This shell is the front half of a humanoid's head; it covers two cameras, holds a smoked visor that is bonded in front of them, and meets the rear shell on a flat upright plane. Counted from the point on that plane at the head's middle and the cameras' height, the lenses lie 30 mm to each side with their tips 64 mm forward; four posts of the rear shell end 16 mm forward, at 48 mm out and 26 mm up and at 35 mm out and 73 mm up, each with a pilot for a 2.2 mm tapping screw from the front; and round ears of 49 mm sit 57 mm out and 9 mm up, leaning 7°. Below, the head turns by 115° either way on a neck, about an upright axis 8 mm behind that plane; the neck is 64 mm across at its top, 43 mm under the point, and 73 mm across 19 mm lower. The shell bears only its own weight and the visor's, indoors, 1,000 are needed a year, and the tool may have one slide at most.

A thousand curved shells a year call for a moulding, in PC-ABS with a 2.4 mm wall. The mould opens straight forward, so the skin leans in by 1.5° where it would otherwise stand upright at the parting, and no slide is needed.

A raised goggle frame brings the visor out ahead of the lenses. The visor drops into a window with a 3.35 mm rim round it. In a plain window nothing would stop the visor at its depth, and a jig would have to hold it until the bond has set. So a ledge, 0.8 mm thick, runs round behind the visor and reaches 0.9 mm under its edge; the visor, 1.6 mm thick, lands on it with its face 2.6 mm behind the rim's. Ahead of the ledge the window widens forward by 0.5°, so that it leaves the mould without a slide. That leaves a gap of 0.1 to 0.4 mm round the visor, which the bond fills.

The four screws sit in deep wells inside 8 mm bosses, which land on the rear shell's posts. Only 2.2 mm of plastic lies under each head, so a short screw reaches well into the post. Half of each ear's round seat is cut into the side.

Two 3 mm ports in the crown lie square to the pull, so they are drilled afterwards. V-grooves draw the face's lines; the deepest is 1.2 mm and leaves half the wall.

The model, in CadQuery:

```python
"""Face shell, placed as in the robot: x runs across, y to the rear and z up. The brief's point on the parting plane is (0, -2, 380)."""

import math
import cadquery as cq

LEFT, RIGHT = 1, -1
SHELL = 2.2
DRAFT = 1.5
CLEAR = {2: 2.4, 2.2: 2.5, 2.9: 3.3, 2.5: 2.9, 3: 3.4, 4: 4.5, 6: 6.6}
FAR = 600


def sin(angle):
    return math.sin(math.radians(angle))


def cos(angle):
    return math.cos(math.radians(angle))


def tan(angle):
    return math.tan(math.radians(angle))


def totals(steps):
    """Running totals, from 0."""
    run = [0]
    for step in steps:
        run.append(run[-1] + step)
    return run


def reached(run, s):
    """How many of the running totals are not beyond s."""
    return sum(r <= s for r in run)


def even(rows, count):
    """Rows at even steps, on curves that pass through the given ones and never overshoot them."""
    steps = [math.hypot(b[0] - a[0], max(abs(v - u) for u, v in zip(a[1:3], b[1:3]))) for a, b in zip(rows, rows[1:])]
    rates = [[(v - u) / h for u, v in zip(a, b)] for a, b, h in zip(rows, rows[1:], steps)]
    slopes = [rates[0], *([2 * p * q / (p + q) if p * q > 0 else 0 for p, q in zip(a, b)] for a, b in zip(rates, rates[1:])), rates[-1]]
    run, out = totals(steps), []
    for i in range(count):
        s = i * run[-1] / (count - 1)
        k = min(reached(run, s), len(steps)) - 1
        t, h = (s - run[k]) / steps[k], steps[k]
        out.append([(1 + 2 * t) * (1 - t) ** 2 * a + t * (1 - t) ** 2 * h * p + t * t * (3 - 2 * t) * b + t * t * (t - 1) * h * q for a, b, p, q in zip(rows[k], rows[k + 1], slopes[k], slopes[k + 1])])
    return out


def spaced(fine, count):
    """Points along a fine polyline, closer together where it bends."""
    ways = [math.atan2(b[1] - a[1], b[0] - a[0]) for a, b in zip(fine, fine[1:])]
    turns = [0, *(abs(math.remainder(b - a, math.tau)) for a, b in zip(ways, ways[1:]))]
    lengths = [math.dist(a, b) for a, b in zip(fine, fine[1:])]
    whole = sum(lengths)
    run = totals(step / whole + turn / 12 for step, turn in zip(lengths, turns))
    points = [fine[0]]
    for k in range(1, count):
        s = run[-1] * k / count
        i = reached(run, s) - 1
        points.append(tuple(a + (b - a) * (s - run[i]) / (run[i + 1] - run[i]) for a, b in zip(fine[i], fine[i + 1])))
    return [*points, fine[-1]]


def arch(low, high, rise, across, up):
    """Half a section, from low to high and rise tall. Fullness across and up: 2 is an ellipse, 4 nearly square."""
    mid, half = (low + high) / 2, (high - low) / 2
    fine = [(mid - math.copysign(half, 90 - a) * abs(cos(a)) ** (2 / across), rise * abs(sin(a)) ** (2 / up)) for a in range(1, 180)]
    return spaced([(low, 0), *fine, (high, 0)], 20)


def skin(sections, place, wall=0):
    """Half a body, lofted through sections (s, [(u, h), ...]); place turns s, u, h into a point, and h = 0 is the parting.
    It leans in from the parting by DRAFT and runs on past it; wall gives the room inside."""
    grid = [[cq.Vector(s, u, h) for u, h in points] for s, points in sections]
    outward = math.copysign(1, grid[-1][0].x - grid[0][0].x)
    wires = []
    for i, row in enumerate(grid):
        before, after, top, moved = grid[max(i - 1, 0)], grid[min(i + 1, len(grid) - 1)], max(p.z for p in row), []
        for j, p in enumerate(row):
            along_row = row[j + 1] - row[j - 1] if 0 < j < len(row) - 1 else cq.Vector(0, 0, 1 if j == 0 else -1)
            normal = (after[j] - before[j]).cross(along_row).normalized() * outward
            moved.append(p - normal * (wall + tan(DRAFT) * p.z * (1 - p.z / top) ** 2))
        moved = [moved[0] * 2 - moved[1], *moved, moved[-1] * 2 - moved[-2]]
        if i in (0, len(grid) - 1):
            moved = [cq.Vector(moved[1].x, p.y, p.z) for p in moved]
        points = [cq.Vector(*place(*p.toTuple())) for p in moved]
        curve = cq.Edge.makeSpline(points, parameters=list(range(len(points))))
        wires.append(cq.Wire.assembleEdges([curve, cq.Edge.makeLine(points[-1], points[0])]))
    return cq.Solid.makeLoft(wires)


def outline(points, y, ease):
    """A closed polygon in x and z, at y; ease rounds each corner over that length, or over two fifths of a short side."""
    corners = [cq.Vector(x, y, z) for x, z in points]
    bends = [[b + (a - b) * min(ease / (a - b).Length, 0.4), b, b + (c - b) * min(ease / (c - b).Length, 0.4)] for a, b, c in zip(corners[-1:] + corners, corners, corners[1:] + corners[:1])]
    return cq.Wire.assembleEdges([edge for bend, following in zip(bends, bends[1:] + bends[:1]) for edge in (cq.Edge.makeBezier(bend), cq.Edge.makeLine(bend[2], following[0]))])


def inset(points, by):
    """A polygon with every side moved inward."""
    turn = math.copysign(1, sum(a[0] * b[1] - a[1] * b[0] for a, b in zip(points, [*points[1:], points[0]])))
    corners, moved = [cq.Vector(*p) for p in points], []
    for a, b, c in zip(corners[-1:] + corners, corners, corners[1:] + corners[:1]):
        first, second = (cq.Vector(0, 0, turn).cross(side).normalized() for side in (b - a, c - b))
        moved.append((b + (first + second) * (by / (1 + first.dot(second)))).toTuple()[:2])
    return moved


def stroke(points, width):
    """The two sides of a narrow band along a line."""
    line = [cq.Vector(*p) for p in points]
    ends = [line[0] * 2 - line[1], *line, line[-1] * 2 - line[-2]]
    sides = [cq.Vector(0, 0, 1).cross((b - a).normalized() + (c - b).normalized()).normalized() * (width / 2) for a, b, c in zip(ends, ends[1:], ends[2:])]
    return [(p + n).toTuple()[:2] for p, n in zip(line, sides)], [(p - n).toTuple()[:2] for p, n in zip(line, sides)]


def block(x0, x1, y0, y1, z0, z1):
    return cq.Workplane("XY").box(x1 - x0, y1 - y0, z1 - z0, centered=False).translate((x0, y0, z0))


def rod(start, end, d, end_d=None):
    """A cylinder or cone from one point to another."""
    start = cq.Vector(start)
    way = cq.Vector(end) - start
    return cq.Solid.makeCone(d / 2, end_d / 2, way.Length, start, way) if end_d else cq.Solid.makeCylinder(d / 2, way.Length, start, way)


def both_sides(points):
    """A symmetric outline from its right half."""
    return [*points, *((-x, z) for x, z in reversed(points) if x)]


def score(body, line, wide, deep):
    """A V groove along a line in x and z, in a skin that faces forward."""
    points = [tuple(a + (b - a) * k / count for a, b in zip(start, end)) for start, end in zip(line, line[1:]) for count in [math.ceil(math.dist(start, end) / 5)] for k in range(count)] + [line[-1]]
    sections = []
    for (x, z), *edges in zip(points, *stroke(points, wide)):
        ray = cq.Edge.makeLine(cq.Vector(x, -FAR, z), cq.Vector(x, FAR, z))
        on = min((v.Center() for v in ray.intersect(body).Vertices()), key=lambda p: p.y)
        normal = body.facesIntersectedByLine((x, -FAR, z), (0, 1, 0))[0].normalAt(on)
        root = on + cq.Vector(0, deep / abs(normal.y), 0)
        mouth = [cq.Vector(u, on.y - ((u - x) * normal.x + (v - z) * normal.z) / normal.y, v) for u, v in edges]
        sections.append(cq.Wire.makePolygon([root, *(root + (p - root) * 1.8 for p in mouth)], close=True))
    return cq.Solid.makeLoft(sections, True)


def along(foot, pull, start, end, d, taper=0.0):
    """A pin or boss along the pull; it has its diameter at the start and widens by the taper."""
    a, b = (cq.Vector(foot) + cq.Vector(pull) * h for h in (start, end))
    return rod(a, b, d, d + 2 * abs(end - start) * tan(taper) if taper else None)


def sunk_screw(foot, pull, d, head, reach=60):
    """For a screw that goes in from outside: the boss that lands on foot, the well for the head, and the hole."""
    boss = along(foot, pull, 0, reach, head + 3.8, 0.7)
    well = along(foot, pull, SHELL, reach + 20, head + 0.6, 0.7)
    hole = along(foot, pull, -1, SHELL + 1, CLEAR[d])
    return boss, well, hole


HEAD_PARTING = -2
HEAD_ROWS = [
    (304, 24, -56, 24, 2.6, 2.6),
    (313, 28, -66.6, 28, 2.6, 2.6),
    (326, 34, -68.6, 35, 2.2, 2.5),
    (342, 39.3, -71.6, 41.5, 1.9, 2.7),
    (360, 48.5, -74.5, 50, 1.55, 2.5),
    (376, 55, -74, 60, 1.6, 2.4),
    (394, 58.5, -73, 66, 2.1, 2.3),
    (412, 61, -71, 69, 2.3, 2.3),
    (428, 59.5, -69, 67, 2.3, 2.3),
    (440, 55.5, -65, 62, 2.25, 2.25),
    (452, 47.5, -57, 53, 2.15, 2.15),
    (462, 37.5, -45, 41, 2.1, 2.1),
    (470, 24, -29, 25, 2, 2),
    (474, 12, -16, 12, 2, 2),
    (475.3, 3, -5.5, 1.5, 2, 2),
]


def head_skin(wall=0):
    sections = [(z, arch(-half, half, HEAD_PARTING - front, across, up)) for z, half, front, back, across, up in even(HEAD_ROWS, 30)]
    return skin(sections, lambda s, u, h: (u, HEAD_PARTING - h, s), wall)


HEAD_WALL = 2.4
JAW_LINE = [(-80, 305), (-58, 308.5), (-35, 320), (-11, 331), (4, 338.4), (90, 340)]
CREST = both_sides([(21.7, 453), (12.5, 435.5), (9, 433)])
MASK = both_sides([(40, 364), (36.6, 350), (33.2, 339), (21, 323.5), (17, 322.5), (13.5, 325), (6, 326)])
FACE_LINES = [[(21.5, 453), (32, 450), (39.5, 445.5), (46.6, 439.5), (53, 430), (56.7, 420), (59.2, 406)], [(53.2, 429.6), (37.5, 402.5)], [(21.7, 452), (25, 462.5), (26.6, 466)], [(12.4, 325.3), (13.4, 306)],
              [(40, 363), (45, 364.3), (48.6, 367.5), (51.3, 371.5), (53.6, 377.5)]]
GOGGLES = both_sides([(28, 393.7), (44, 396), (51, 394.5), (53, 387), (51, 374), (45, 367), (17, 359), (5, 374.5)])
GOGGLES_ROOT = both_sides([(28, 420), (44, 412), (53, 405), (56, 391), (53.5, 378), (46, 365), (16, 355), (4, 369)])
GOGGLES_Y, GOGGLES_FACE, GOGGLES_RAKE, GOGGLES_RIM = (-84, -14), [(-58, -66), (-44, -78), (-22, -81.3), (0, -82), (22, -81.3), (44, -78), (58, -66)], 16, 3.35
VISOR_BACK, LEDGE_T, LEDGE_WIDE = 4.2, 0.8, 1.25  # the visor's rear face, behind the rim's face; the ledge that it lands on
TEMPLE, CROWN_SCREW, CROWN_PORT = (48, -51.5, 406), (35, -37, 453), (41.5, -10, 457)
PORT_D = 3
EAR, EAR_R, EAR_TILT = (57, HEAD_PARTING, 389), 24.5, 7


def behind_goggles(depth):
    """All that lies behind the goggles' raked face."""
    top = [(x, y + depth + (393 - 425) * tan(GOGGLES_RAKE)) for x, y in GOGGLES_FACE]
    rim = cq.Workplane("XY", origin=(0, 0, 425)).spline(top).lineTo(70, -20).lineTo(-70, -20).close().val()
    return cq.Workplane(obj=cq.Solid.extrudeLinear(rim, [], cq.Vector(0, 80 * tan(GOGGLES_RAKE), -80)))


def goggles(wall, depth):
    body = cq.Solid.makeLoft([outline(inset(points, wall), y, 5 - wall) for y, points in zip(GOGGLES_Y, (GOGGLES, GOGGLES_ROOT))], True)
    return cq.Workplane(obj=body).intersect(behind_goggles(depth).union(block(-65, 65, -40, 20, 350, 420)))


def visor_window():
    """The visor's pocket, which widens forward and ends at the ledge, and the opening inside the ledge, which widens inward."""
    pocket, opening = (
        cq.Workplane(obj=cq.Solid.makeLoft([outline(inset(inset(GOGGLES, GOGGLES_RIM + ledge), h * tan(taper)), -76 - h, 3) for h in (-14, 10)], True))
        for ledge, taper in ((0, -0.5), (LEDGE_WIDE, 1))
    )
    return pocket.cut(behind_goggles(VISOR_BACK)), opening


def ear_place(side):
    return cq.Location((side * EAR[0], *EAR[1:]), (0, side * (90 + EAR_TILT), 0))


def head_screws():
    return [(side * x, z) for side in (LEFT, RIGHT) for x, y, z in (TEMPLE, CROWN_SCREW)]


def crown_ports():
    return [cq.Location((side * CROWN_PORT[0], *CROWN_PORT[1:]), (0, side * 45, 0)) for side in (LEFT, RIGHT)]


pull = (0, -1, 0)
screws = [sunk_screw((x, HEAD_PARTING - 16, z), pull, 2.2, 4.2, 36) for x, z in head_screws()]

face = head_skin()
outside = cq.Workplane(obj=face)
for line, wide, deep in ((CREST, 4, 1.2), (MASK, 1.6, 0.9), *(([(side * x, z) for x, z in line], 1.1, 0.7) for line in FACE_LINES for side in (LEFT, RIGHT))):
    outside = outside.cut(cq.Workplane(obj=score(face, line, wide, deep)))
outside = outside.union(goggles(0, 0))
for side in (LEFT, RIGHT):
    outside = outside.union(cq.Workplane(obj=along((side * TEMPLE[0], *TEMPLE[1:]), pull, 0, -14, 7.4, 12)))
for boss, well, hole in screws:
    outside = outside.cut(cq.Workplane(obj=well))

room = cq.Workplane(obj=head_skin(HEAD_WALL)).union(goggles(HEAD_WALL, VISOR_BACK + LEDGE_T))
for opening in visor_window():
    room = room.union(opening)
for side in (LEFT, RIGHT):
    room = room.union(cq.Workplane(obj=rod((0, 0, -9), (0, 0, 6), 2 * EAR_R + 0.1).moved(ear_place(side))))
for boss, well, hole in screws:
    room = room.cut(cq.Workplane(obj=boss))
for boss, well, hole in screws:
    room = room.union(cq.Workplane(obj=hole))
room = room.union(cq.Workplane("YZ").polyline([*JAW_LINE, (90, 295), (-80, 295)]).close().extrude(70, both=True))

# A shell is its outside less its room, as far as the parting
shell = outside.cut(room).cut(block(-FAR, FAR, HEAD_PARTING, FAR, -FAR, FAR))
for at in crown_ports():
    shell = shell.cut(cq.Workplane(obj=rod((0, 0, 2), (0, 0, -5), PORT_D).moved(at)))

result = shell
```
